Behind the thin PTFE liner of a butterfly valve sits a ring that must push the liner onto the disc's rim, by roughly 0.7 mm a side, and keep doing so at up to 100 °C. It fills the liner's outer channel, 52 mm wide and 161 mm in diameter at the bottom with R6 corners, between flanges of 186 mm, and is pressed with the liner into a body bore of 190 mm that is 56 mm long; the liner is 58 mm wide, and both are clamped between pipe flanges. Two 18 mm shafts cross it on the middle plane, and 3,000 a year are wanted.

This part is a spring, so it is rubber: EPDM, which stands 120 °C and hot water. It is moulded straight onto the liner, so the two can't shift and no gap is left between them.

A plain ring with enough interference all over would be hard to press in. Instead the outside is only 0.1 mm a side over the bore, and two beads do the squeezing. They stand 1.7 mm over the bore; on 16.2 mm of rubber that is 10%.

The beads lie 14 mm either side of the middle plane and are 7 mm wide at the foot, so they start at 10.5 mm and clear the shaft holes, which reach 9 mm. Their sloping flanks let the seat slide in. Outside the liner's flanges the rubber is 57 mm wide, 0.5 mm proud of each body face, so the pipe flanges press on it as well.

CAD program (CadQuery, mm):

```python
"""Seat backing."""

import cadquery as cq

BODY_BORE = 190
BORE = 155
SEAT_W = 58
BACKING_W = 57
LINER_D = 186
LINER_T, CHANNEL_R = 3, 6
BACKING_GRIP, BEAD_H, BEAD_Y, BEAD_W, BEAD_CREST = 0.1, 1.7, 14, 7, 1.5
STEM_D = 18
BACKING_BACK = [(BODY_BORE / 2 + over, y) for over, y in (
    (BACKING_GRIP, BEAD_Y - BEAD_W / 2), (BEAD_H, BEAD_Y - BEAD_CREST / 2), (BEAD_H, BEAD_Y + BEAD_CREST / 2),
    (BACKING_GRIP, BEAD_Y + BEAD_W / 2), (BACKING_GRIP, BACKING_W / 2))]


def mirrored(half):
    """A section that is symmetric about y = 0, from its upper half."""
    return [*half, *((x, -y) for x, y in reversed(half))]


# The upper half of the channel between the liner's flanges, which the backing fills.
liner_channel = [(LINER_D / 2, SEAT_W / 2 - LINER_T), (BORE / 2 + LINER_T, SEAT_W / 2 - LINER_T)]

backing = (
    cq.Workplane("XY")
    .polyline(mirrored([*BACKING_BACK, (LINER_D / 2, BACKING_W / 2), *liner_channel]))
    .close()
    .revolve(360, (0, 0, 0), (0, 1, 0))
    .edges(cq.selectors.RadiusNthSelector(0))
    .fillet(CHANNEL_R)
)
stem_hole = cq.Workplane("XY").circle(STEM_D / 2).extrude(BODY_BORE, both=True)

result = backing.cut(stem_hole)
```
